To measure jaw position, a gripper's output shaft drives a magnet wheel at half its own speed, and this small gear sits on the shaft to do so. The wheel has 40 teeth of module 0.5 at 20 degrees, is 3 mm wide, and turns 15 mm from the shaft's axis; the shaft offers a seat 4.02 mm across and 3.3 mm long above a 5 mm shoulder that is level with the wheel's lower face. It runs at up to 318 rpm against no more than the drag of one small bearing, indoors, and 400 are made a year.

Half speed against 40 teeth asks for 20, and 0.5 x (20 + 40) / 2 gives the 15 mm between axes. The tip circle is 11 mm.

With almost no load, hard teeth would be wasted. Free-cutting C360 brass turns, reams and hobs cleanly and needs no heat treatment. The width of 3 mm matches the wheel.

A 4 mm bore on the 4.02 mm seat is a press fit, so there is no key or screw whose play would show as an error of position. Between bore and tooth roots 2.4 mm of metal remain to carry that fit. A 0.3 mm lead-in at the bore's lower mouth starts it squarely on the shaft, and the tooth ends are chamfered by the same amount. The tooth gaps are cut 0.04 mm wider than nominal so that the mesh does not bind.

The model, in build123d:

```python
"""Encoder pinion."""

import math
from build123d import *

LEAD_IN = 0.3  # at the mouths of seats and the ends of shafts
MODULE, PRESSURE_ANGLE, BACKLASH = 0.5, 20, 0.04
ENCODER_PINION_Z = 20
TIP_D = 4
ENCODER_W = 3
ON_BASE = (Align.CENTER, Align.CENTER, Align.MIN)


def under(z):
    """A face that looks down; its y runs against the product's."""
    return Plane((0, 0, z), (1, 0, 0), (0, 0, -1))


def seat(d, depth):
    """A reamed or bored seat with its lead-in."""
    Hole(d / 2, depth)
    Cone(d / 2, d / 2 + LEAD_IN, LEAD_IN, align=(Align.CENTER, Align.CENTER, Align.MAX), mode=Mode.SUBTRACT)


def tip_d(teeth):
    return MODULE * (teeth + 2)


def tooth_gaps(teeth):
    """All that the hob takes from a blank: involute gaps, with a tooth on +x."""
    pitch = MODULE * teeth / 2
    base, root, out = pitch * math.cos(math.radians(PRESSURE_ANGLE)), pitch - 1.25 * MODULE, pitch + 1.3 * MODULE

    def involute(r):
        angle = math.acos(min(base / r, 1))
        return math.tan(angle) - angle

    def flank(r, side):
        angle = (math.pi + side * (math.pi / 2 + BACKLASH / MODULE)) / teeth + side * (involute(r) - involute(pitch))
        return (r * math.cos(angle), r * math.sin(angle))

    start = max(base, root)
    with BuildSketch() as gap:
        with BuildLine():
            for side in (-1, 1):
                ThreePointArc(flank(start, side), flank(pitch, side), flank(out, side))
                if start > root:
                    Line(flank(root, side), flank(start, side))
            Line(flank(root, -1), flank(root, 1))
            Line(flank(out, -1), flank(out, 1))
        make_face()
    with BuildSketch() as gaps:
        with PolarLocations(0, teeth):
            add(gap.sketch)
    return gaps.sketch


teeth = ENCODER_PINION_Z
width = ENCODER_W
bore = TIP_D

with BuildPart() as part:
    Cylinder(tip_d(teeth) / 2, width, align=ON_BASE)
    chamfer(part.edges().filter_by(GeomType.CIRCLE), LEAD_IN)
    with Locations(under(0)):
        seat(bore, width)
    extrude(tooth_gaps(teeth), amount=width, dir=(0, 0, 1), mode=Mode.SUBTRACT)

result = part.part
```
